Each module of our 0.75 g flying robot has a narrow box frame round a round actuator. You design the flat member that closes the box, the same for top and bottom.

Measure x outward from the robot's centre and y from the module's mid-plane. The two side plates have inner faces at y ±1.29 mm and are 0.16 mm thick. At this height they run from x 5.0 to 13.0 mm. Each has three slots for you, 1.18 mm long overall and 0.18 mm wide, centred at x 6.5, 8.8 and 11.1. Four cross sheets, 0.16 mm thick, stand on your faces at x 5.48, 7.65, 9.95 and 12.5. Each has a tab 1.0 mm wide at y 0 to be held in you. On some frames a 4.5 mg tracking ball is glued near x 12.5.

The actuator stretches the frame lengthwise with up to 0.6 N at 330 Hz. Every milligram counts. We need 160 a year.

The load is small and the mass matters, so this is a thin ladder. I cut it by laser from 0.16 mm cross-ply carbon, which enters the 0.18 mm slots with 0.01 mm for glue on each face.

The body is 2.58 mm wide, to fill the gap between the side plates, and runs from x 5.1 to 13.0. Three tabs a side, 1.0 mm long, reach through to the plates' outer faces. Three windows, 1.9 mm wide, take out 9.3 mm², over 40% of the area. They leave two rails of 0.34 mm. If one web took the whole 0.6 N, the rails would see 0.6 / (2 × 0.34 × 0.16) = 5.5 MPa.

The bars between the windows lie where the cross sheets stand. The inner two are 0.6 mm wide, so a 0.18 mm slot leaves 0.21 mm on each side. The front end beyond the windows, from x 12.0, gives the tracking ball its seat. Window corners have a 0.08 mm radius for the beam.

CAD program (CadQuery, mm):

```python
"""Ladder web."""

import cadquery as cq

PLATE = 0.16  # carbon sheet of the frames
GLUE_GAP = 0.01  # on each side of a sheet in its slot
SLOT = PLATE + 2 * GLUE_GAP
TAB = 1.0
CORNER = 0.08  # inside corners leave room for the beam; on a tab's tip it is the lead-in
FRAME_WIDTH = 2.9
INSIDE = FRAME_WIDTH - 2 * PLATE
FRAME_FRONT = 13.0
FRONT_WEB_X, REAR_WEB_X = 12.5, 5.48
LADDER_REAR = 5.1
LADDER_TABS = (6.5, 8.8, 11.1)
LADDER_WINDOW_WIDTH = 1.9
LADDER_WINDOWS = ((5.9, 7.35), (7.95, 9.65), (10.25, 12.0))
RIB_X = (7.65, 9.95)

tabs = (
    cq.Workplane("XY")
    .pushPoints([(x, 0) for x in LADDER_TABS])
    .box(TAB, FRAME_WIDTH, PLATE)
    .edges("|Z")
    .fillet(CORNER)
)
ladder = (
    cq.Workplane("XY", origin=(LADDER_REAR, 0, 0))
    .box(FRAME_FRONT - LADDER_REAR, INSIDE, PLATE, centered=(False, True, True))
    .union(tabs)
)

for rear, front in LADDER_WINDOWS:
    window = (
        cq.Workplane("XY", origin=((rear + front) / 2, 0, 0))
        .box(front - rear, LADDER_WINDOW_WIDTH, PLATE)
        .edges("|Z")
        .fillet(CORNER)
    )
    ladder = ladder.cut(window)

slots = (
    cq.Workplane("XY")
    .pushPoints([(x, 0) for x in (REAR_WEB_X, *RIB_X, FRONT_WEB_X)])
    .slot2D(TAB + SLOT, SLOT, 90)
    .extrude(PLATE, both=True)
)

result = ladder.cut(slots)
```
